Toy robots wear plastic armour that a blow knocks off. The magnets stay in the robot for safety, so each piece of armour needs something for them to hold. 1,500,000 a year.

From the armour's back plane, toward the robot:
- The robot's wall has a recess 0.6 mm deep. Two pads on the armour leave 6.6 mm between them there.
- Behind that is a thin skin with a slot 2.4 mm wide.
- The magnet, 5 mm across and 2 mm thick, has its face at 1.6 mm.

In the other direction the armour is 3 mm thick and must stay closed outside. The hold should be 1 to 1.5 N, the same every time, and the part must stay in the armour through hundreds of knocks.

Pull falls quickly with any gap, so the stud has to touch the magnet. A nose, 1.6 mm across, reaches through the slot with 0.4 mm to spare on each side and ends exactly at the magnet's face, 1.6 mm from the armour. I expect about 1.3 N; that has to be measured.

Behind the nose is a head, 6 mm across and 0.6 mm thick, which fills the recess and brings more steel near the magnet. It also stops the stud at the right depth when it is pressed in.

The shank is 3 mm across and 1.8 mm long, which leaves over 1 mm of the armour closed. Its knurl bites into the plastic, so neither glue nor a screw is needed.

Low-carbon steel carries the magnet's field and doesn't stay magnetic to speak of. It also upsets well: at 1.5 million a year, a header forms nose, head and shank from wire in seconds, where turning would waste most of a 6 mm bar.

CAD program (CadQuery, mm):

```python
"""Armour stud. z = 0 is the shank's tip, the armour's back plane lies at z = 1.8, and z points toward the robot."""

import cadquery as cq

MAGNET_AT = 1.6
STUD_D, STUD_L, STUD_HEAD = 3, 1.8, (6, 0.6)
NOSE_D = 1.6

# a pin with a chamfered tip; its knurls aren't drawn
shank = cq.Workplane("XY").circle(STUD_D / 2).extrude(STUD_L).faces("<Z").edges().chamfer(STUD_D / 10)

result = (
    shank
    .faces(">Z").workplane().circle(STUD_HEAD[0] / 2).extrude(STUD_HEAD[1])
    .faces(">Z").workplane().circle(NOSE_D / 2).extrude(MAGNET_AT - STUD_HEAD[1])
    .faces(">Z").edges().chamfer(NOSE_D / 10)
)
```
